An elastic polyurethane belt, 18.5 mm wide and 0.5 mm thick, seals the side of a moving carriage. Each belt end is turned in over the carriage's end face and must be held there against a steady 9 N. Taking the centre of the holding area as datum, x points outward across the carriage and z runs along the belt's width. The turned-in end covers x −6.5 to +7, and the face has M3 threads at x 0, z ±4.5. The belt's return run passes through a groove whose edge is at x −6.5, which must stay open. From its fold the belt runs straight forward, at x +6.5 to +7, and the clamp must stay inside it. Nothing else comes within 15 mm in front of this area. The belt is a wear part and is changed by the user. 800 a year.

The belt needs even pressure over its full width, so a flat plate as tall as the belt, 18.5 mm, presses it against the face. It is 13 mm wide, which ends flush with the groove and leaves the return run free.

Laser-cut S235 of 3.04 mm is stiff enough: the plate reaches only 4.75 mm beyond each screw, about one and a half times its thickness, so its ends do not lift. The two 3.4 mm holes are cut in the same pass as the outline and need no further machining. The corners have a 1 mm radius, and the piece is tumbled, so no burr cuts the belt. Zinc plating is enough indoors. The plate is the same on both faces and either way up, so it cannot be refitted wrongly.

CAD program (FreeCAD, mm):

```python
"""Seal clamp, drawn lying flat: X is the brief's x, Y runs along the belt's width (the brief's z), and Z is the thickness, from the belt outward."""

import FreeCAD as App
import Part
from FreeCAD import Vector

BAND_W = 18.5
SEAL_CLAMP_W, SEAL_CLAMP_T, SEAL_SCREW_PITCH = 13, 3.04, 9
DOWN = Vector(0, 0, -1)


def row(pitch, count):
    return [(k - (count - 1) / 2) * pitch for k in range(count)]


SEAL_CLAMP_HOLES = [Part.makeCylinder(3.4 / 2, SEAL_CLAMP_T, Vector(0, y, SEAL_CLAMP_T), DOWN) for y in row(SEAL_SCREW_PITCH, 2)]

clamp = Part.makeBox(SEAL_CLAMP_W, BAND_W, SEAL_CLAMP_T, Vector(-SEAL_CLAMP_W / 2, -BAND_W / 2, 0))
clamp = clamp.makeFillet(1, [e for e in clamp.Edges if e.BoundBox.ZLength > SEAL_CLAMP_T / 2])
clamp = clamp.cut(SEAL_CLAMP_HOLES)

result = clamp
Part.show(result)
```
